Each end of a porcelain insulator on an outdoor fuse cutout needs a metal anchor for the live parts. The same part must serve both ends. Heights are from the insulator's axis.

- Cavity: oblong, 16 mm along the insulator by 36 mm across, floor 12 mm below the axis; the lowest 12 mm widens to 42 mm. Cement fills it to 29 mm. Keep at least 2 mm of cement round the part.
- One M8 bolt at 65 mm, along the insulator, holds everything.
- Upper end: a steel channel, 35 mm inside, lies on one face; a bar 18 × 8 mm with 3.5 mm edge radii stands on the other. Neither may turn on the bolt.
- Lower end: a cast hinge on the bar's face, which can be shaped to suit.
- Room ends at 80 mm.
- Loads: 366 N closing blow, 61 mm off the mid-plane; at the lower end a short 150 N·m couple, an estimate to be tested.
- 40,000 a year.

With a single bolt at each end, the forging itself has to stop its neighbours turning. C45 is drop-forged, drilled 9 mm and galvanised.

The shank is flat, 28 × 8 mm, so it cannot turn in the oblong cavity. Notches in both edges let the cement grip it against pull-out. The head is 34.5 mm wide, which leaves 0.25 mm a side inside the channel. Zinc on both takes about 0.15 mm of that, and a drop forging's usual width tolerance, half a millimetre or more, would take the rest. So the head must be trimmed to 34.5 +0/−0.3 mm wide before galvanising. Its 30° bevels are also forging draft.

Two ribs, 2.5 mm high, flank the bolt hole on one face. Their sloped sides hold the rounded bar with about 0.2 mm a side, or 0.1 mm once both are galvanised, and the hinge can be grooved over them.

The closing blow gives 366 × 61 = 22 N·m, or 77 MPa on the shank's 291 mm³. The opening couple, if steady, would give about 515 MPa, above yield. It lasts only milliseconds, so a drop test decides whether the shank must be thicker.

The part in CadQuery (millimetres):

```python
"""End insert."""

import cadquery as cq

INSERT_T = 8
BOLT_Y = 65
BOLT_HOLE = 9
INSERT_HALF, INSERT_TOP, BEVEL = 17.25, 77, 30  # the head's bevelled edges key the channel between its flanks
KEY_RIB_Z, KEY_RIB_W, KEY_RIB_L, KEY_RIB_H = 10.7, 6, 18, 2.5  # two ribs key the bar between them, or the hinge by its grooves
END_SHANK = [(14, -8, 4), (14, 2, 3), (10, 7, 3), (14, 14, 6), (14, 50)]  # flat and notched, so it neither turns nor draws out


def outline(corners):
    """A face from its corners, (x, y) or (x, y, radius)."""
    sketch = cq.Sketch().polygon([c[:2] for c in corners + corners[:1]])
    for x, y, *radius in corners:
        if radius:
            corner = cq.selectors.NearestToPointSelector((x, y, 0))
            sketch = sketch.reset().vertices(corner).fillet(radius[0])
    return sketch.reset()


def key_ribs():
    """The ribs on an end insert's face, beside its bolt hole."""
    rib = cq.Sketch().rect(KEY_RIB_L, KEY_RIB_W).vertices().fillet(2.5).reset()
    return (
        cq.Workplane("YZ", origin=(INSERT_T / 2, BOLT_Y, 0))
        .rarray(1, 2 * KEY_RIB_Z, 1, 2)
        .placeSketch(rib)
        .extrude(KEY_RIB_H, taper=BEVEL)
    )


head = [(8, 38), (INSERT_HALF, 46, 4), (INSERT_HALF, INSERT_TOP, 3)]
body = cq.Workplane("XY")
for half, draft in ((END_SHANK, 7), (head, BEVEL)):
    profile = outline(half + [(-z, *rest) for z, *rest in half[::-1]])
    body = body.union(cq.Workplane("ZY").placeSketch(profile).extrude(INSERT_T / 2, taper=draft))
body = body.mirror("YZ", union=True).union(key_ribs())

bolt_hole = cq.Workplane("YZ").center(BOLT_Y, 0).circle(BOLT_HOLE / 2).extrude(100, both=True)
result = body.cut(bolt_hole)
```
